- Closes the cable way on the outside of a gantry's right upright, and carries its air valve and regulator.
- Datum: the upright's outer face and front edge; heights from the bench.
- Upright: 117.6 mm deep, top at 630.8 mm, with M4 threads in its front and rear edges, 6 mm inboard, at 217 and 402 mm. Its top is cut down by 6 mm from 18.8 to 72.8 mm back, to clear rubber trim on this part's edge. The base's side is 13.8 mm inboard, and its covers end 20 mm up.
- Cables up to 6 mm thick rise along the outer face. Six leave at the top, 30 to 62 mm back, and must stay in place when this part comes off.
- Valve, 220 g: M3 screws 23.8 mm back at 564 mm, and 41.8 mm back at 540 mm. Its 3 mm lead comes out 85.8 mm back at 590 mm.
- Regulator, 250 g, standing out 91 mm: M4 screws 12.8 and 68.8 mm back at 282 mm.
- 200 a year.

The cover is a channel of 1.2 mm DC01, cut by laser, bent and powder coated: 120.6 mm wide and 612 mm high. Its flanges lap the upright's front and rear edges, where four M4 screws hold them. The channel is 118.2 mm wide inside, 0.6 mm more than the upright's depth. At just that depth, 117.6 mm, a powder coat of 0.08 mm on each flange makes it 0.16 mm too tight, and a bending tolerance of 0.3 mm makes that up to 0.46 mm. The 0.6 mm covers both with 0.14 mm to spare, and the screws draw the flanges in.

The web stands 13 mm off the upright. A 6 mm cable passes there, and so do the clinch nuts for valve and regulator, which need no access from behind.

The top is a cap folded from the web. The flanges stop 0.5 mm below it, and a relief keeps the three bends from meeting in the corner.

A notch 42 mm wide and 24 mm deep lets the six cables out. It is open towards the machine, so the cover comes off to the outside while they stay in place. Clip-on rubber trim on the notch keeps its edge from chafing them. The valve's lead has a 10 mm hole, large enough for a rubber grommet.

The flanges end 0.2 mm from the base's side, and the lower edge is level with the base's covers.

The part in FreeCAD (millimetres):

```python
"""Right upright cover.

x runs from the machine's middle, y from the base's front edge and z from the bench;
the upright's outer face is at x = 323.8 and its front edge at y = 559.2.
"""

import FreeCAD as App
import Part
from FreeCAD import Vector

LEFT, BACK, FRONT, UP = Vector(-1, 0, 0), Vector(0, 1, 0), Vector(0, -1, 0), Vector(0, 0, 1)
CLEARANCE = {3: 3.4, 4: 4.5, 5: 5.5, 6: 6.6, 8: 9}
CLINCH_HOLE = {3: 4.2, 4: 5.4}

T, R = 1.2, 1.2  # steel covers: thickness and inside bend radius
FOLD = T + R
GAP = 0.2  # between covers
ROOM = 0.3  # between each flange and the upright, for powder coat and bending tolerance; the screws draw it in
BASE_W = 620
FOOT_H = 20
FRAME_X = BASE_W / 2 - T
BRIDGE_Y, BRIDGE_TOP, BRIDGE_X = (558, 678), 632, 338
UPRIGHT_Y = (BRIDGE_Y[0] + T, BRIDGE_Y[1] - T)
COVER_Y = (BRIDGE_Y[0] - ROOM, BRIDGE_Y[1] + ROOM)
BEAM_TOP = BRIDGE_TOP - T
UPRIGHT_COVER_SCREWS = [Vector(FRAME_X + 9, y, z) for y in UPRIGHT_Y for z in (217, 402)]
VALVE_AT, REGULATOR_AT = Vector(BRIDGE_X, 592, 552), Vector(BRIDGE_X, 600, 272)
VALVE_LEAD, LEAD_HOLE = (645, 590), 10  # its hole in the cover
RISER_NOTCH_X = BRIDGE_X - FOLD - 1.6
RISER_NOTCH_Y = (584, 626)
RISER_NOTCH_R = 5
VALVE_SCREWS = [VALVE_AT + Vector(0, -9, 12), VALVE_AT + Vector(0, 9, -12)]
REGULATOR_SCREWS = [REGULATOR_AT + Vector(0, y, 10) for y in (-28, 28)]


def block(xs, ys, zs):
    return Part.makeBox(xs[1] - xs[0], ys[1] - ys[0], zs[1] - zs[0], Vector(xs[0], ys[0], zs[0]))


def holes(d, spots, way, depth):
    return [Part.makeCylinder(d / 2, depth, p, way) for p in spots]


def folded(outside, inside, way):
    """Sheet between two lines of corners, extruded along way, with a bend at each corner between the ends."""
    points = outside + inside[::-1]
    sheet = Part.Face(Part.makePolygon(points + points[:1])).extrude(way)
    for corners, radius in ((outside[1:-1], FOLD), (inside[1:-1], R)):
        middles = [p + way * 0.5 for p in corners]
        edges = [e for e in sheet.Edges if any((e.CenterOfMass - m).Length < 1e-3 for m in middles)]
        sheet = sheet.makeFillet(radius, edges)
    return sheet


inner, outer, (front, back) = BASE_W / 2 + GAP, BRIDGE_X, COVER_Y

wall = folded(
    [Vector(inner, front, FOOT_H), Vector(outer, front, FOOT_H), Vector(outer, back, FOOT_H), Vector(inner, back, FOOT_H)],
    [Vector(inner, front + T, FOOT_H), Vector(outer - T, front + T, FOOT_H), Vector(outer - T, back - T, FOOT_H), Vector(inner, back - T, FOOT_H)],
    UP * (BRIDGE_TOP - FOLD - 1 - FOOT_H),
)
y = back - FOLD - 1
cap = folded(
    [Vector(outer, y, FOOT_H), Vector(outer, y, BRIDGE_TOP), Vector(inner, y, BRIDGE_TOP)],
    [Vector(outer - T, y, FOOT_H), Vector(outer - T, y, BEAM_TOP), Vector(inner, y, BEAM_TOP)],
    FRONT * (back - front - 2 * (FOLD + 1)),
)
flat_x = (inner, outer - FOLD - 1)
parts = [cap, block(flat_x, COVER_Y, (BEAM_TOP, BRIDGE_TOP))]
for y in (front, back - T):  # the flanges rise to the cap
    parts.append(block(flat_x, (y, y + T), (FOOT_H, BEAM_TOP - 0.5)))
cover = wall.multiFuse(parts).removeSplitter()

notch = block((FRAME_X - 20, RISER_NOTCH_X), RISER_NOTCH_Y, (BEAM_TOP, BRIDGE_TOP))
notch = notch.makeFillet(RISER_NOTCH_R, [e for e in notch.Edges if e.BoundBox.ZLength > T / 2])

cuts = [notch]
cuts += holes(CLEARANCE[4], UPRIGHT_COVER_SCREWS[:2], FRONT, T + ROOM)
cuts += holes(CLEARANCE[4], UPRIGHT_COVER_SCREWS[2:], BACK, T + ROOM)
cuts += holes(CLINCH_HOLE[3], VALVE_SCREWS, LEFT, T)
cuts += holes(CLINCH_HOLE[4], REGULATOR_SCREWS, LEFT, T)
cuts += holes(LEAD_HOLE, [Vector(outer, *VALVE_LEAD)], LEFT, T)
for tool in cuts:
    cover = cover.cut(tool)

result = cover.removeSplitter()
Part.show(result)
```
